- Spacer round a shaft coupling, between a cylinder's rear bearing cap and its motor flange. Their faces are 42 mm apart; the front one is the datum.
- Each neighbour enters with a 43.96 mm pilot, 6 long, carrying a 41 x 1.5 O-ring 3 mm from the face. The two pilots must line up, since they set the motor true to the screw.
- Inside, a 32 mm coupling turns at 3,000 rpm.
- Four M6 screws on a 38 mm square run through, clamping with 5 kN each.
- At each end a 3 mm spring pin, sunk 5 deep, sits 23.5 to one side and 11 above the axis.
- The cylinder's barrel is a 54 mm square profile with a 35 mm bore, 5 mm screw channels on the same 38 mm square, switch slots and side grooves. This piece should match its outline.
- Motor reaction 2.5 N m; splashes.
- 300 a year.

The barrel's profile already has the right outline and its screw channels on the right square, so this piece is a 42 mm cut of that 6063-T6 extrusion, faced and anodised.

It is bored through at 44 mm in one set-up, which makes both pilot seats one cylinder: the two neighbours cannot sit out of line with each other by more than their 0.04 mm of play. The bore also gives the coupling 6 mm all round, or 5.6 at the heads of its clamp screws. Lead-ins of 0.5 mm at each end help the O-rings in.

The screw channels are opened to 6.6 mm for clearance. Boring leaves 2 mm of wall at the side grooves and about 1.3 mm under the switch slots. That is thin but enough: the screws' 20 kN on some 1,080 mm² of section is 19 MPa.

The pin holes are 3 mm, so that the pins grip here.

The model, in FreeCAD:

```python
"""Coupling housing."""

import math
import FreeCAD as App
import Part
from FreeCAD import Vector

LEAD_IN = 0.5
EDGE = 0.3
DRILL_POINT = 140
CLEAR = {4: 4.5, 5: 5.5, 6: 6.6}  # clearance holes
PROFILE_W, PROFILE_R = 54, 4
BOLT_SQUARE, BOLT_D = 38, 6  # ISO 15552, size 40
SLOT_Y, SLOT_MOUTH, SLOT_W, SLOT_LIP, SLOT_DEPTH = 11, 5, 6.4, 1.4, 5.2  # T-slots for cylinder switches
GROOVE_W, GROOVE_DEPTH = 7, 3
DIE_R = 0.5
HOUSING_L = 42
SEAT_D = 44
DOWEL_D = 3
DOWEL_AT = (-23.5, 11)
DOWEL_HOLE_L = 6
HALF = PROFILE_W / 2
CORNERS = [(1, 1), (-1, 1), (-1, -1), (1, -1)]
BOLTS = [(y * BOLT_SQUARE / 2, z * BOLT_SQUARE / 2) for y, z in CORNERS]


def rounded(corners):
    """A face from corners (y, z, radius)."""
    points = [Vector(0, y, z) for y, z, _ in corners]
    bends = []
    for k, (_, _, radius) in enumerate(corners):
        p = points[k]
        back = (points[k - 1] - p).normalize()
        ahead = (points[(k + 1) % len(points)] - p).normalize()
        half_angle = back.getAngle(ahead) / 2
        reach = radius / math.tan(half_angle)
        middle = p + (back + ahead).normalize() * (radius / math.sin(half_angle) - radius)
        bends.append((p + back * reach, middle, p + ahead * reach))
    edges = []
    for k, (start, middle, end) in enumerate(bends):
        if corners[k][2]:
            edges.append(Part.Arc(start, middle, end).toShape())
        edges.append(Part.LineSegment(end, bends[(k + 1) % len(bends)][0]).toShape())
    return Part.Face(Part.Wire(edges))


def drilling(at, way, d, depth, mouth):
    """The room of a hole from `at` along `way`, with a drill's point and a chamfered mouth."""
    point = d / 2 / math.tan(math.radians(DRILL_POINT / 2))
    hole = Part.makeCylinder(d / 2, depth, at, way)
    tip = Part.makeCone(d / 2, 0, point, at + way * depth, way)
    chamfer = Part.makeCone(d / 2 + mouth, d / 2, mouth, at, way)
    return hole.multiFuse([tip, chamfer])


def whole(quarter):
    """An outline from its first quarter, mirrored about both axes."""
    half = quarter + [(-u, v, r) for u, v, r in quarter[::-1]]
    return half + [(u, -v, r) for u, v, r in half[::-1]]


def profile_section():
    """The extrusion's outline: switch slots above and below, a groove in each side."""
    lip, floor = HALF - SLOT_LIP, HALF - SLOT_DEPTH
    flank = [(SLOT_MOUTH / 2, HALF, DIE_R), (SLOT_MOUTH / 2, lip, 0), (SLOT_W / 2, lip, DIE_R), (SLOT_W / 2, floor, DIE_R)]
    slot = [(SLOT_Y + u, v, r) for u, v, r in flank] + [(SLOT_Y - u, v, r) for u, v, r in flank[::-1]]
    quarter = [(HALF - GROOVE_DEPTH, GROOVE_W / 2, 2 * DIE_R), (HALF, GROOVE_W / 2, DIE_R), (HALF, HALF, PROFILE_R), *slot]
    return rounded(whole(quarter))


def seats(length, d, lead_in):
    """The bore through a cut of the profile, with a lead-in at both ends."""
    bore = Part.makeCylinder(d / 2, length, Vector(0, 0, 0), Vector(1, 0, 0))
    lead_ins = [
        Part.makeCone(d / 2 + lead_in, d / 2, lead_in, Vector(x, 0, 0), Vector(way, 0, 0))
        for x, way in ((0, 1), (length, -1))
    ]
    return bore.multiFuse(lead_ins)


def dowel_holes(*faces, d=DOWEL_D):
    """A dowel's hole in each face (x, way into the piece)."""
    return [drilling(Vector(x, *DOWEL_AT), Vector(way, 0, 0), d, DOWEL_HOLE_L, EDGE) for x, way in faces]


housing = profile_section().extrude(Vector(HOUSING_L, 0, 0))
bolt_holes = [
    Part.makeCylinder(CLEAR[BOLT_D] / 2, HOUSING_L, Vector(0, y, z), Vector(1, 0, 0))
    for y, z in BOLTS
]
housing = housing.cut(bolt_holes)
housing = housing.cut(seats(HOUSING_L, SEAT_D, LEAD_IN))
housing = housing.cut(dowel_holes((0, 1), (HOUSING_L, -1)))

result = housing.removeSplitter()
Part.show(result)
```
